Please design the seal between a servo motor's rear shield and its encoder lid. The two metal faces close hard on each other, so the seal sets no gap.

It lies in a groove in the shield, 1.8 mm wide and 1.65 mm deep. The groove's inner wall is two crossed rectangles centred on the shaft axis, 42 × 37.6 mm and 19.6 × 53.2 mm, with outer corners R3.8 and inner corners R3.7. The lid presses on it with a flat rim. Four M3 screws outside the groove pull the lid down.

It must keep out water jets and oily dust (IP65), stay in place while the lid is lowered, and seal again after the lid has been off for service. We need 40,000 a year.

The groove's path is neither round nor convex, and a stretched O-ring would pull away from the four inner corners. So the ring is moulded to the path, in NBR of 50 Shore A, which stands oil and is soft enough for four M3 screws. Its inside matches the groove's inner wall, which keeps it in place while the lid comes down.

It stands 2.2 mm high in the 1.65 mm groove, so the lid squeezes it by 0.55 mm, or 25%. Rubber hardly changes volume, so it needs room to spread: the section is 1.2 mm wide with 0.5 mm rounded edges, about 2.4 mm² in a groove of 3.0 mm².

It is compression moulded with the parting line half way up. Any flash then lies on the sides and not on the two sealing faces.

The model, in CadQuery:

```python
"""Cover gasket."""

import cadquery as cq

GASKET_W = 1.2
GASKET_H = 2.2
ROOM_X, ROOM_Y, ARM_X, ARM_Y = 21.2, 19, 10, 26.8  # half sizes of the room inside the lid
LIP_PLAY = 0.2  # the groove's inner wall stands so far inside the outline of that room


def cross(wide_x, wide_y, tall_x, tall_y, outer_r, inner_r):
    """Two crossed rectangles, given by their half sizes, with rounded corners."""

    def is_outer(edge):
        c = edge.Center()
        return abs(c.x) > wide_x - 0.01 or abs(c.y) > tall_y - 0.01

    return (
        cq.Workplane("XY")
        .rect(2 * wide_x, 2 * wide_y)
        .extrude(GASKET_H)
        .union(cq.Workplane("XY").rect(2 * tall_x, 2 * tall_y).extrude(GASKET_H))
        .edges("|Z")
        .filter(lambda e: not is_outer(e))
        .fillet(inner_r)
        .edges("|Z")
        .filter(is_outer)
        .fillet(outer_r)
    )


def cover_room(inset=0):
    return cross(ROOM_X - inset, ROOM_Y - inset, ARM_X - inset, ARM_Y - inset, 4 - inset, 3.5 + inset)


inset = LIP_PLAY

ring = cover_room(inset - GASKET_W).cut(cover_room(inset))
ring = ring.faces("|Z").edges().fillet(0.5)

result = ring
```
